- Keeps a toy robot's wheel in place on its axle. One sits on each side of each of two wheels.
- The axle is a cross, 4.8 mm over the tips with arms 1.8 mm wide.
- Measured along the axle from the outer face of the beam that carries it, the wheel's hub runs from 4.4 to 20.0 mm and the axle ends at 24.1 mm.
- The inner one fills the space between beam and hub. Its face must not sink into the beam's hole, whose mouth is 5.8 mm across.
- The outer one must stay on the axle without any other fastening.
- It turns with the axle at up to 186 rpm, indoors.
- A child pushes it on and pulls it off by hand.
- 120,000 a year, the same piece in both places.

A ring that grips the axle by itself needs no second part, so the whole job falls to the hole. At mid-length its slots are 1.72 mm wide, against the axle's 1.8 mm arms. Draft opens them to 1.76 mm at the faces, so it still grips over its full length. Acetal takes this squeeze repeatedly and rubs quietly on the beam.

The length is 3.8 mm, which leaves 0.6 mm in the 4.4 mm space between beam and hub. Outside the hub it fits within the 4.1 mm of axle that is left.

The faces are 7.6 mm across and bear well outside the 5.8 mm hole mouth. Between them the ring narrows to 6.6 mm, which gives a fingernail an edge to pull on and still leaves 0.9 mm of wall over the tips of the cross.

Because of that waist, the mould parts through the axis. Two slides form the faces and meet in the middle of the cross hole.

CAD program (CadQuery, mm):

```python
"""Bush. The origin is at its middle, not at the beam's face, and the axle runs along z."""

import math
import cadquery as cq

GAP = 0.1  # taken off each end of the nominal length BUSH_L
CROSS = 4.8
CROSS_ARM = 1.8
CROSS_GRIP = 0.04
DRAFT = 0.6
BUSH_D, BUSH_WAIST, BUSH_L = 7.6, 6.6, 4
LEAN = math.tan(math.radians(DRAFT))


def cross(grow, r):
    t, a = CROSS / 2 + grow, CROSS_ARM / 2 + grow
    corners = [
        (t, -a), (t, a), (a, a),
        (a, t), (-a, t), (-a, a),
        (-t, a), (-t, -a), (-a, -a),
        (-a, -t), (a, -t), (a, -a),
    ]
    return (
        cq.Sketch()
        .polygon(corners + corners[:1])
        .vertices(">X or <X or >Y or <Y")
        .fillet(r)
        .reset()
    )


def cross_hole(depth, lean=LEAN):
    """Grips an axle at z = 0 and opens by the draft toward z = depth."""
    tight = cross(-CROSS_GRIP, 0.6)
    wide = cross(depth * lean - CROSS_GRIP, 0.6)
    return (
        cq.Workplane("XY")
        .placeSketch(tight, wide.moved(cq.Location((0, 0, depth))))
        .loft(ruled=True, combine=False)
    )


r, w, h = BUSH_D / 2, BUSH_WAIST / 2, BUSH_L / 2 - GAP
hole = cross_hole(h)
bush = (
    cq.Workplane("XZ")
    .polyline([(0, -h), (r, -h), (r, 0.9 - h), (w, -0.4), (w, 0.4), (r, h - 0.9), (r, h), (0, h)])
    .close()
    .revolve(360, (0, 0, 0), (0, 1, 0))
    .cut(hole)
    .cut(hole.mirror("XY"))
)

result = bush
```
